A stepper motor hangs under the deck of a syringe pump and drives a screw above the deck by a belt. This part carries the motor and lets the belt be fitted and tensioned.

Datum: the centre of the motor's face in its running position; x toward the pulley, y across, z up.

- **Motor:** NEMA 23, 56.4 mm square, 0.69 kg, pilot 38.1 mm, holes on a 47.14 mm square. M4 screws from behind it enter two threaded bars, 10 mm wide, on the pulley side. It must move 5 mm up and 1.5 mm down.
- **Deck:** underside at z 42.7. Four M4 screws pass up through it at x 11 and 24, y −30 and 40. Its belt opening, x 8.5 to 26.5 and y ±14, stays clear.
- **Encoder sensor:** two M3 screws at y 32, z ±9.5.
- **Room:** end wall at x 31, a flange of the case at z −30.3.

The belt pulls up with 50 N at x 20.6 in a stall. The space is dry. Build rate: 400 pumps a year, one in each.

The motor's face stands upright and the deck lies flat, so one bend joins them. The bracket is an angle of 2 mm DC01 steel, laser cut, bent and zinc plated.

The upright leg has a slot for the motor's pilot and four 4.5 mm slots for its screws. All allow 6.5 mm of travel: 5 mm up to slip the belt over its pulley, 1.5 mm down to tension it. The pilot's slot is 38.3 mm wide, so it guides the motor straight.

The bracket is 86 mm wide and centred at y = 5, midway between the deck screws. A notch 28 mm wide, open at the free edge of the top leg, keeps the belt opening clear. Two 4.2 mm holes take press-in nuts for the sensor.

Belt pull and motor weight bend the upright leg with 50 × 19.6 + 6.8 × 29 = 1180 N·mm. At its narrowest, beside the pilot and a sensor hole, 44.6 mm of width remains. The stress is 1180 / (44.6 × 2² / 6) = 40 MPa, even without the motor's own stiffness, so soft sheet is enough.

The part in CadQuery (millimetres):

```python
"""Motor bracket. Origin: the middle of the motor's face."""

import cadquery as cq

FOOT_H = 12
PLATE_T = 2
SHEET_T = 1.5
BOTTOM = FOOT_H + PLATE_T
DECK = BOTTOM + 76
M4_CLEAR = 4.5
DRIVE_X = 245
DRIVE_SCREWS = [(x, y) for x in (13, 26) for y in (-30, 40)]
SCREW_Z = 25.5
BELT_C = 69.7
BELT_WAY_X, BELT_WAY = 264.5, (18, 28)  # it also lets a key reach the pulley's set screws
MOTOR_X, MOTOR_Z = 247, DECK + SCREW_Z - BELT_C
MOTOR_HOLES = 47.14
MOTOR_PILOT = 38.1
SLACKEN = 5
TIGHTEN = 1.5
BRACKET_W, BRACKET_Y, BRACKET_L, BRACKET_R, BRACKET_BELOW, BRACKET_CORNER = 86, 5, 30, 2, 30, 6
BRACKET_H = DECK - SHEET_T - MOTOR_Z
SENSOR_SCREWS, SENSOR_CLINCH_D = [(32, side * 9.5) for side in (-1, 1)], 4.2  # beside the shaft, where tensioning leaves the track in the beam


def motor_slots():
    """They tension the belt."""
    travel = SLACKEN + TIGHTEN
    pilot_d = MOTOR_PILOT + 0.2
    return (
        cq.Workplane("YZ", origin=(0, 0, (SLACKEN - TIGHTEN) / 2))
        .slot2D(travel + pilot_d, pilot_d, 90)
        .rarray(MOTOR_HOLES, MOTOR_HOLES, 2, 2)
        .slot2D(travel + M4_CLEAR, M4_CLEAR, 90)
        .extrude(PLATE_T)
    )


slots = motor_slots()
sensor_holes = cq.Workplane("YZ").pushPoints(SENSOR_SCREWS).circle(SENSOR_CLINCH_D / 2).extrude(PLATE_T)
drive_holes = (
    cq.Workplane("XY", origin=(0, 0, BRACKET_H))
    .pushPoints([(DRIVE_X - MOTOR_X + x, y) for x, y in DRIVE_SCREWS])
    .circle(M4_CLEAR / 2)
    .extrude(-PLATE_T)
)
belt_way = (
    cq.Workplane("XY", origin=(BELT_WAY_X - MOTOR_X - BELT_WAY[0] / 2, 0, BRACKET_H))
    .moveTo(BRACKET_L / 2, 0)
    .rect(BRACKET_L, BELT_WAY[1])
    .extrude(-PLATE_T)
)

outer_r = BRACKET_R + PLATE_T
bracket = (
    cq.Workplane("XZ", origin=(0, BRACKET_Y, 0))
    .moveTo(0, -BRACKET_BELOW)
    .lineTo(0, BRACKET_H - outer_r)
    .tangentArcPoint((outer_r, outer_r), relative=True)
    .lineTo(BRACKET_L, BRACKET_H)
    .lineTo(BRACKET_L, BRACKET_H - PLATE_T)
    .lineTo(outer_r, BRACKET_H - PLATE_T)
    .tangentArcPoint((-BRACKET_R, -BRACKET_R), relative=True)
    .lineTo(PLATE_T, -BRACKET_BELOW)
    .close()
    .extrude(BRACKET_W / 2, both=True)
    .edges("|X")
    .edges("<Z")
    .fillet(BRACKET_CORNER)
    .cut(slots)
    .cut(sensor_holes)
    .cut(drive_holes)
    .cut(belt_way)
)

result = bracket
```
